A screw press squeezes fruit inside a cylindrical screen of 203 mm bore, made as side halves. Design the bar that joins them; one stands above the screw and one below, 120 a year.

Datums are the screw's axis and the outlet wall's inner face. The outlet wall is 15 mm thick. The hopper wall, 20 mm thick, begins at 780. Both can be cut to suit, but no weld may lie under the screen halves. M12 studs cross the bar at 85, 305, 475 and 695, 130 mm from the axis, and carry a half on each side. At 37 sits a removable tooth, 20 mm wide and as thick as the bar, with its root at radius 115, pulled outward by an M8 bolt.

Inside there are 3 bar, which load each stud with 5.9 kN a side. A jam drags the screen round with 2,500 N m. The screw is 200 mm across.

The bar's inner edge has to complete the bore, so it lies at radius 101.5 and clears the screw by 1.5 mm. I cut it by laser from 15 mm 304 plate, out to radius 151.

A tenon 20 mm high at each end passes through the full wall and is welded from the far side, which leaves the space under the halves free of seams. In a jam each bar takes 2,500 / (2 x 0.121) = 10.3 kN. That is 5.2 kN a tenon, or 17 MPa of shear. How far the bolted halves relieve the bar of sideways bending must still be tested.

The four M12 threads are tapped on the mill, because the studs centre the screen. The pressure pulls each stud equally both ways. A 20.3 mm notch takes the tooth, and a 9 mm hole from the outer edge takes its bolt.

The model, in FreeCAD:

```python
"""Cage bar. Its tenons are welded from the walls' far sides, so that no seam lies under the cage.

x = 0 is the outlet wall's inner face; the screw's axis is at y = 0, z = 7.5.
The constants in _Y count from a point 45 mm from that face, toward the hopper.
"""

import FreeCAD as App
import Part
from FreeCAD import Vector

WALL = 15
END_T = 20
CLEAR = {5: 5.5, 6: 6.6, 8: 9, 10: 11, 12: 14, 20: 22}  # screw: clearance hole
OUTLET_Y = -60
HOPPER_Y = 735
SCREEN_Y = OUTLET_Y + WALL
SCREEN_L = HOPPER_Y - SCREEN_Y
BORE_D = 203
CAGE_R = 151
TENON_R = 121
TENON_W = 20
BOLT_R = 130
BOLT_PITCH = 220
BREAKER_Y = -8
BREAKER_W = 20
BREAKER_ROOT = 115
BORE_R = BORE_D / 2
CAGE_Y = (SCREEN_Y + SCREEN_L / 4, HOPPER_Y - SCREEN_L / 4)


def spaced(pitch, count):
    """Evenly spaced places about zero."""
    return [(k - (count - 1) / 2) * pitch for k in range(count)]


BOLT_Z = spaced(BOLT_PITCH, 2)
BAR_HOLES = [(y + z - SCREEN_Y, BOLT_R) for y in CAGE_Y for z in BOLT_Z]
BREAKER_AT = Vector(BREAKER_Y - SCREEN_Y, CAGE_R, WALL / 2)

tenons = Part.makeBox(
    WALL + SCREEN_L + END_T, TENON_W, WALL, Vector(-WALL, TENON_R - TENON_W / 2, 0)
)
breaker_slot = Part.makeBox(
    BREAKER_W + 0.3,
    BREAKER_ROOT - BORE_R,
    WALL,
    Vector(BREAKER_AT.x - (BREAKER_W + 0.3) / 2, BORE_R, 0),
)
bolt_holes = [Part.makeCylinder(12 / 2, WALL, Vector(x, y, 0)) for x, y in BAR_HOLES]
breaker_hole = Part.makeCylinder(
    CLEAR[8] / 2, CAGE_R - BREAKER_ROOT, BREAKER_AT, Vector(0, -1, 0)
)

bar = Part.makeBox(SCREEN_L, CAGE_R - BORE_R, WALL, Vector(0, BORE_R, 0))
bar = bar.fuse(tenons).removeSplitter()
for tool in [breaker_slot, *bolt_holes, breaker_hole]:
    bar = bar.cut(tool)

result = bar.removeSplitter()
Part.show(result)
```
